Cartons on a conveyor are steered by side rails, each held on horizontal Ø12 mm rods. We need the upright that carries one rod. A clamp on the conveyor's side, 64 mm high with a Ø25.2 bore, grips it. In the normal setting the rod's axis is 136 mm above the clamp, and for taller cartons it must go up by 50 mm with the whole clamp still gripping. The rod slides through to set the rail's width and is locked by hand from above, with a knob that has an M8 × 10 stud. Sliding cartons push the rod along its length with up to 100 N. People brush past, and the hall is washed down at times. Yearly number: 1,200.

A plain round bar suits a round clamp and can be turned to line up with its rod. I saw it from Ø25 bright 304 bar, which fits the clamp as drawn and needs no coating that the clamp would scratch.

The post is 278 mm long, and 63 mm of it stands below the clamp. It can rise by the 50 mm asked and still fill the clamp.

A 12.2 mm cross hole, 15 mm below the top, lets the rod slide. An M8 thread runs down from the top into that hole, so the knob's stud presses straight onto the rod. The stud reaches it with the knob still 1 mm clear of the post.

Sawn 304 is sharp to people who brush past, so both ends have a 0.3 mm chamfer. The mouths of the cross hole curve round the bar, so they are drawn square and broken by 0.3 mm by hand after drilling.

At the clamp, with the post raised, 100 N on a 186 mm lever gives 18,600 / 1,534 = 12 MPa. The clamp sets the diameter, not strength.

The model, in CadQuery:

```python
"""Post. Its lower end is z = 0; in the normal setting the clamp grips it from z = 63 to 127. POST_Z and ROD_Z are heights above the floor."""

import cadquery as cq

POST_D = 25
POST_Z = (600, 878)
ROD_D = 12
ROD_Z = 863
EDGE_BREAK = 0.3  # at both ends; the mouths of the cross hole are drawn square, and broken as much by hand after drilling

length = POST_Z[1] - POST_Z[0]
cross_hole = (
    cq.Workplane("YZ", origin=(0, 0, ROD_Z - POST_Z[0]))
    .circle((ROD_D + 0.2) / 2)
    .extrude(POST_D, both=True)
)
post = (
    cq.Workplane("XY")
    .circle(POST_D / 2)
    .extrude(length)
    .edges("%CIRCLE")
    .chamfer(EDGE_BREAK)
    .cut(cross_hole)
    .faces(">Z")
    .workplane(origin=(0, 0, length))
    .hole(8, POST_Z[1] - ROD_Z)
)

result = post
```
